Inside each shoulder of a serving robot, this part carries the arm from the middle of the body. With x outward from the body's centre and z up from the shoulder bar's mid-height, it bolts to the back face of that upright bar, which ends at x = 77, by M8 threads at x 51, z ±11 and x 66, z 0. Outside it meets a steel flange, 50 mm wide and 84 high, whose inner face is at x = 131, whose middle is 16 mm up and 4 mm behind the bar's back face, and whose M6 screw heads lie 15 mm to each side of that middle. A neck pillar fills x 20 to 36 from 7 mm behind the bar's back face. The loaded tray twists the part about x with 14 N m and pulls down with about 65 N at x = 170; 600 a year.

The flange's middle lies 4 mm behind the bar's back face. An 8 mm plate laid flat against the bar therefore meets the flange exactly in its centre, with no bend. I cut it from mild steel by laser and weld it to the flange.

Twist is the hard load here. The free part, from x = 77 to 131, is a strip 44 mm high, and 14 N m stresses it to about 14,000 / (0.3 x 44 x 8²) = 17 MPa. It turns by under 0.1 degree, about 0.3 mm at a tray 236 mm ahead. A 4 mm plate would give eight times that.

Because the flange sits higher than the bar, the plate widens upward over its last 42 mm, by 28 mm. The weld is then 72 mm long and stays within the flange's 84.

The inner end stops at x = 39, 3 mm from the neck pillar. The 9 mm holes leave the M8 screws some play, so the arm can be trued before they are tightened.

The part in build123d (millimetres):

```python
"""Arm core. Welded to the arm's flange; it reaches in through the armhole, and lies against the back of the shoulder bar.

Drawn flat: x points outward from the body's centre, y up from the bar's mid-height, and z through the plate's thickness.
"""

from build123d import *

ROOT_X = 137
CORE = (44, 8)
CORE_START = 39
CORE_GUSSET = (42, 28)
FLANGE_T = 6
SHOULDER_SCREWS = [(51, -11), (51, 11), (66, 0)]  # in reach of a straight driver from behind, through the opening for a screen in the robot's back
FLANGE_X = ROOT_X - FLANGE_T
CLEAR = {3: 3.4, 4: 4.5, 5: 5.5, 6: 6.6, 8: 9}  # ISO 273, medium


def bore(spots, d):
    """Holes along z, right through the piece being built."""
    with Locations(*spots):
        Cylinder(d / 2, 3000, mode=Mode.SUBTRACT)


half, (run, rise) = CORE[0] / 2, CORE_GUSSET
with BuildPart() as core:
    with BuildSketch() as outline:
        Polygon((CORE_START, -half), (FLANGE_X, -half), (FLANGE_X, half + rise), (FLANGE_X - run, half), (CORE_START, half), align=None)
        fillet(outline.vertices().group_by(Axis.X)[0], 6)
    extrude(amount=CORE[1])
    bore(SHOULDER_SCREWS, CLEAR[8])

result = core.part
```
